Please design the ledge that the rear top hatch of our aircraft closes on. Datum: y aft from the nose, z up from the floor.

The opening's rim runs from y = 497, z = 240 to y = 745, z = 226, and is about 125 mm wide. Hatch and fuselage skin are both 1.1 mm thick and flush outside. A 4 mm wide foam tape, 2.5 mm thick when free, must be squeezed by about a third. An M4 wing screw, 16 mm long, pulls the hatch down on the centre line at y = 716, through a 25 mm round doubler that reaches 7.9 mm below the outside. The skin's centre seam must be lapped from inside as far forward as y = 404. A 2.2 mm tapping screw, 6.5 mm long, comes through the skin into that lap at y = 425.

Ahead of the opening, a 12 mm push button sits at y = 460 and an 8 mm lamp at y = 478. The skin's holes there are 17 and 12 mm wide, so that both seat on this part. Two 6 mm carbon tubes pass below, from (±73, 640, 219) toward (±28, 830, 213). They carry tail loads past the opening and must be tied to the skin. Rain must stay out. Volume: 200 a year.

A ledge that follows a curved skin and also holds a button, a lamp, a threaded insert and two slanting tubes would need a complicated mould. At 200 a year I print it in nylon powder.

The ledge is 1.6 mm thick, bonded under the skin with 0.2 mm of glue, and reaches 7 mm inside the opening. Beside the wing roots, as far aft as y = 657, its bonded edge is 1.3 mm thick and the glue 0.5 mm. A rebate 1.5 mm deep puts the tape's floor 1.7 mm under the hatch, which squeezes 2.5 mm of foam by 32%.

A bar runs from the rear rim to y = 716 and ends in a boss for an M4 threaded insert, so the wing screw's pull goes to the rim.

At the front the frame runs on under the deck, with bores of 12.2 and 8.2 mm for button and lamp, in collars that stand flush in the skin's holes. From there a 24 mm tongue laps the centre seam, with a 6 mm boss for the tapping screw. Each tube gets a sleeve with a 6.2 mm bore and a 2.4 mm web up to the skin, so that it cannot bow away under load.

CAD program (build123d, mm):

```python
"""Centre hatch frame."""

import math
from collections import namedtuple
from functools import cache
from build123d import *

ADD, CUT, KEEP = Mode.ADD, Mode.SUBTRACT, Mode.INTERSECT
SIDES = (1, -1)  # left, right
FAR = 1500
POD_WALL = 1.1
BOND = 0.2  # glue line between a skin and what is bonded into it
DRAFT = 0.02  # of the pod and boom, from their centre seam
SEAM_TAPE = (24, 0.5)
SEAM = 0.6  # gap round hatches and covers
PLY = 3  # frames, ribs and rails
POD = ((0, 7, 141, 148, 155, 0.55, 0.55), (8, 23, 127, 148, 168, 0.55, 0.55), (30, 47, 113, 149, 188, 0.56, 0.57),
       (80, 76, 96, 152, 216, 0.58, 0.62), (160, 93, 82, 157, 244, 0.61, 0.68), (280, 97, 77, 163, 257, 0.64, 0.7),
       (430, 97, 78, 171, 254, 0.66, 0.7), (560, 97, 85, 179, 249, 0.66, 0.7), (680, 92, 98, 184, 243, 0.66, 0.68),
       (760, 71, 114, 186, 237, 0.64, 0.62), (830, 46, 133, 186, 231, 0.6, 0.58), (870, 38, 142, 185, 227, 0.58, 0.58))
TAIL_SEAM = POD[-1][0]
ROOT_X = 115
WING_Z = 206
Hatch = namedtuple("Hatch", "front rear up")
FRONT_HATCH = Hatch((112, 180), (392, 222), 1)
CENTRE_HATCH = Hatch((497, 240), (745, 226), 1)
HATCH_CORNER, LEDGE, LEDGE_LAP, LEDGE_WALL = 10, 7, 6, 1.6
GASKET_BAND, REBATE_BAND, REBATE_DEPTH, GASKET_T = (2, 6), (1.4, 9), 1.5, 2.5  # foam tape on each ledge, squeezed by 32%
WASHER_SET = 0.8
LOCKS = {FRONT_HATCH: (48, 364), CENTRE_HATCH: (0, 716)}
LOCK_PLATE_T = 6.6
LOCK_LENGTH = 16
DECK_SCREW_Y, BUTTON_Y, BUTTON_D, LAMP_Y, LAMP_D = 425, 460, 12, 478, 8
BATTERY_FRAME_Y = 400
LONGERON_D = 6
REAR_ROD_FROM = Vector(73, 640, 219)
REAR_ROD_TO = Vector(28, 830, 213)
REAR_ROD_LENGTH = 195
BOARD_Y = 655


def row(rows, x):
    """The row at x, on curves that pass through the given rows and never overshoot them."""
    k = max(min(sum(r[0] <= x for r in rows), len(rows) - 1) - 1, 0)
    rate = lambda i: [(b - a) / (rows[i + 1][0] - rows[i][0]) for a, b in zip(rows[i], rows[i + 1])]
    lean = lambda i: rate(0) if i == 0 else rate(i - 1) if i == len(rows) - 1 else [2 * p * q / (p + q) if p * q > 0 else 0 for p, q in zip(rate(i - 1), rate(i))]
    h = rows[k + 1][0] - rows[k][0]
    t = (x - rows[k][0]) / h
    return [(1 + 2 * t) * (1 - t) ** 2 * a + t * (1 - t) ** 2 * h * p + t * t * (3 - 2 * t) * b + t * t * (t - 1) * h * q
            for a, b, p, q in zip(rows[k], rows[k + 1], lean(k), lean(k + 1))]


def slopes(rows, x):
    return [(b - a) * 10 for a, b in zip(row(rows, x - 0.05), row(rows, x + 0.05))]


def stations(rows, start, end, count):
    """Places for a loft's sections: count to each pair of rows, the same for every length that is cut from them."""
    spots = [(p[0] + (q[0] - p[0]) * k / count, 0.4 * (q[0] - p[0]) / count) for p, q in zip(rows, rows[1:]) for k in range(count)]
    inner = [y for y, room in spots if start + room < y < end - room]
    return [start, *(inner if len(inner) > 1 else [start + (end - start) * k / 3 for k in (1, 2)]), end]


def lines(*points):
    return [Edge.make_line(a, b) for a, b in zip(points, points[1:])]


def hull_row(rows, y, inset=0.0):
    """Half width, bottom, widest line, top and fullness of the pod or boom, inset under its skin."""
    (_, half, bottom, mid, top, above, below), lean = row(rows, y), slopes(rows, y)
    return half - inset * math.hypot(1, lean[1]), bottom + inset * math.hypot(1, lean[2]), mid, top - inset * math.hypot(1, lean[4]), above, below


def quarters(half, bottom, mid, top, above, below):
    """The poles of the left half's two curves, from the top round to the bottom."""
    return [[(0, top), (above * half, top - DRAFT * above * half), (half, mid + above * (top - mid)), (half, mid)],
            [(half, mid), (half, mid - below * (mid - bottom)), (below * half, bottom + DRAFT * below * half), (0, bottom)]]


def hull_section(rows, y, inset, past):
    left = quarters(*hull_row(rows, y, inset))
    right = [[(-x, z) for x, z in poles[::-1]] for poles in left[::-1]] if past is None else []
    edges = [Edge.make_bezier(*[(x, y, z) for x, z in poles]) for poles in left + right]
    if past is None:
        return Wire(edges)
    top, bottom = left[0][0][1], left[1][-1][1]
    return Wire(edges + lines((0, y, bottom), *([(-past, y, bottom), (-past, y, top)] if past else []), (0, y, top)))


def hull(rows, start, end, inset=0.0, past=None):
    """The pod or boom from start to end. With past: its left half, reaching so far over the centre plane."""
    return Solid.make_loft([hull_section(rows, y, inset, past) for y in stations(rows, start, end, 7)])


def hull_point(rows, x, y, up=1):
    poles, low, high = quarters(*hull_row(rows, y))[up < 0][::up], 0, 1
    for _ in range(30):
        t = (low + high) / 2
        px, pz = (sum(w * p[i] for w, p in zip(((1 - t) ** 3, 3 * t * (1 - t) ** 2, 3 * t * t * (1 - t), t ** 3), poles)) for i in (0, 1))
        low, high = (t, high) if px < abs(x) else (low, t)
    return Vector(x, y, pz)


def on_pod(x, y, up=1):
    """A place on the pod's skin, with z pointing out of it."""
    across, along = hull_point(POD, x + 1, y, up) - hull_point(POD, x - 1, y, up), hull_point(POD, x, y + 1, up) - hull_point(POD, x, y - 1, up)
    return Location(Plane(hull_point(POD, x, y, up), across * up, across.cross(along) * up))


def cuboid(xs, ys, zs):
    (x0, x1), (y0, y1), (z0, z1) = (sorted(v or (-FAR, FAR)) for v in (xs, ys, zs))
    return Solid.make_box(x1 - x0, y1 - y0, z1 - z0, Plane((x0, y0, z0)))


def block(xs=None, ys=None, zs=None, mode=ADD, at=Location()):
    """A box between limits, as a feature of the part in hand."""
    add(at * cuboid(xs, ys, zs), mode=mode)


def boss(d, zs, at=Location(), mode=ADD):
    """A round boss between two heights along the z of at, as a feature of the part in hand."""
    add(at * Solid.make_cylinder(d / 2, abs(zs[1] - zs[0]), Plane((0, 0, min(zs)))), mode=mode)


def bore(d, zs, at=Location()):
    boss(d, zs, at, CUT)


def both_ways(size):
    return -size / 2, size / 2


def aimed(start, end):
    """A place at start whose z points to end, with y upward."""
    return Location(Plane(start, Vector(0, 0, 1).cross(end - start), end - start))


def handed(side, place):
    """The place as it lies on the left (1), or its mirror image on the right (-1)."""
    plane, flip = Plane(place), lambda v: Vector(side * v.X, v.Y, v.Z)
    return Location(Plane(flip(plane.origin), flip(plane.x_dir) * side, flip(plane.z_dir)))


def point(place, x=0.0, y=0.0, z=0.0):
    return (place * Pos(x, y, z)).position


REAR_RODS = [handed(s, aimed(REAR_ROD_FROM, REAR_ROD_TO)) for s in SIDES]


def hatch_at(hatch):
    """y runs aft along the hatch's rim, z out of the pod."""
    (y0, z0), (y1, z1) = hatch.front, hatch.rear
    return Pos(0, y0, z0) * Rot(math.degrees(math.atan2(z1 - z0, y1 - y0)), 0, 0) * Rot(0, 90 - 90 * hatch.up, 0)


def hatch_length(hatch):
    return math.dist(hatch.front, hatch.rear)


def hatch_room(hatch, grown, wider=0):
    """The opening that the hatch fills, grown all round, in the hatch's own axes."""
    with BuildPart() as part:
        with BuildSketch(Plane.YZ):
            with Locations((hatch_length(hatch) / 2, 100)):
                RectangleRounded(hatch_length(hatch) + 2 * grown, 200 + 2 * grown, HATCH_CORNER)
        extrude(amount=ROOT_X - 10 + wider, both=True)
    return part.part


def rim_x(hatch, y, under):
    """Where the plane of a hatch's rim lies so far under the pod's outside, at y along the rim."""
    spot, low, high = point(hatch_at(hatch), 0, y), 0, row(POD, hatch.front[0] + y)[1]
    for _ in range(20):
        x = (low + high) / 2
        low, high = (x, high) if hatch.up * (hull_point(POD, x, spot.Y, hatch.up).Z - spot.Z) > under else (low, x)
    return x


def hatch_field(hatch, inset):
    """What lies inset from a hatch's edge. The front hatch is arched deeply; a shallow one, as here, is measured in plan."""
    if hatch is FRONT_HATCH:
        return hatch_at(hatch) * hatch_room(hatch, -inset, inset)
    spots = [inset + (hatch_length(hatch) - 2 * inset) * k / 6 for k in range(7)]
    edge = [(rim_x(hatch, y, SEAM + POD_WALL) + SEAM - inset, y) for y in spots]
    with BuildPart() as part:
        with BuildSketch(Plane.XY.offset(-12)) as plan:
            with BuildLine():
                for s in SIDES:
                    Spline([(s * x, y) for x, y in edge])
                for x, y in (edge[0], edge[-1]):
                    Line((x, y), (-x, y))
            make_face()
            fillet(plan.vertices(), 22 - inset)
        extrude(amount=50, dir=(0, 0, 1))
    return hatch_at(hatch) * part.part


def lock_at(hatch):
    return on_pod(*LOCKS[hatch])


def lining(start, end, outer, inner, within, rows=POD):
    """A layer that follows the pod or boom between two depths under its outside."""
    return (hull(rows, start, end, outer) & within) - hull(rows, start - 1, end + 1, inner)


@cache
def gasket(hatch, band=GASKET_BAND):
    """The foam tape round a hatch's ledge or, in a wider band, its rebate."""
    floor = POD_WALL + BOND + REBATE_DEPTH
    return lining(hatch.front[0] - 14, hatch.rear[0] + 10, floor - GASKET_T, floor, hatch_field(hatch, band[0]) - hatch_field(hatch, band[1]))


def hatch_frame(hatch, front=LEDGE_LAP):
    """The ledge that a hatch lies on, bonded under the edge of its opening"""
    depth, at, (start, _), (end, _) = POD_WALL + BOND, hatch_at(hatch), hatch.front, hatch.rear
    with BuildPart() as part:
        add(lining(start - front - 14, end + 16, depth, depth + LEDGE_WALL, at * cuboid(None, (-front, hatch_length(hatch) + LEDGE_LAP), (-4, 100))))
        add(lining(start - 16, end + 12, depth + 0.6, depth + REBATE_DEPTH + LEDGE_WALL, hatch_field(hatch, -0.5)))
        add(hatch_field(hatch, LEDGE), mode=CUT)
        if hatch in LOCKS:
            lock, under = lock_at(hatch), -depth - LOCK_PLATE_T - 0.1
            reach = round(hatch_length(hatch) - point(at.inverse() * lock).Y) + LEDGE_LAP - 2
            block(both_ways(14), (0, reach), (under - 5, under), at=lock)
            block(both_ways(18), (15, reach), (under - 5, -depth - 1.2), at=lock)
            boss(12, (WASHER_SET - LOCK_LENGTH - 2, under), lock)
            bore(5, (under - 6, under), lock)
            bore(4.3, (WASHER_SET - LOCK_LENGTH - 1, under), lock)
    return part.part


def rod_sleeves(start, end):
    """What ties the two rear longerons to the skin above them, from start to end along them"""
    with BuildPart() as part:
        for rod in REAR_RODS:
            boss(LONGERON_D + 3, (start, end), rod)
            block(both_ways(2.4), (0, 18), (start, end), at=rod)
        add(hull(POD, REAR_ROD_FROM.Y, TAIL_SEAM, POD_WALL + BOND + 0.7), mode=KEEP)
    return part.part


def rod_bores():
    for rod in REAR_RODS:
        bore(LONGERON_D + 0.2, (0, REAR_ROD_LENGTH + 0.2), rod)


with BuildPart() as part:
    add(hatch_frame(CENTRE_HATCH, front=20))
    add(lining(BUTTON_Y, BOARD_Y + 10, 0, POD_WALL + BOND + 0.3, hatch_at(CENTRE_HATCH) * cuboid(None, (-30, 160), (-20, 0.4))), mode=CUT)  # a wider glue line by the wing roots
    add(lining(BUTTON_Y - 16, LAMP_Y + 10, POD_WALL + BOND + 0.05, POD_WALL + BOND + 2.5, cuboid(both_ways(30), (BUTTON_Y - 14, LAMP_Y + 8), (WING_Z, FAR))))
    add(lining(BATTERY_FRAME_Y + PLY + 1, BUTTON_Y - 10, POD_WALL + 0.15, POD_WALL + 1.5, cuboid(both_ways(SEAM_TAPE[0]), None, (WING_Z, FAR))))
    boss(6, (-7.5, -POD_WALL - 0.6), on_pod(0, DECK_SCREW_Y))
    bore(1.7, (-7, 0), on_pod(0, DECK_SCREW_Y))
    add(rod_sleeves(22, 84))
    rod_bores()
    for y, d in ((BUTTON_Y, BUTTON_D), (LAMP_Y, LAMP_D)):
        boss(d + (4.6 if y == BUTTON_Y else 3.6), (-5, 0), on_pod(0, y))
        bore(d + 0.2, (-6, 1), on_pod(0, y))
    add(gasket(CENTRE_HATCH, REBATE_BAND), mode=CUT)

result = part.part
```
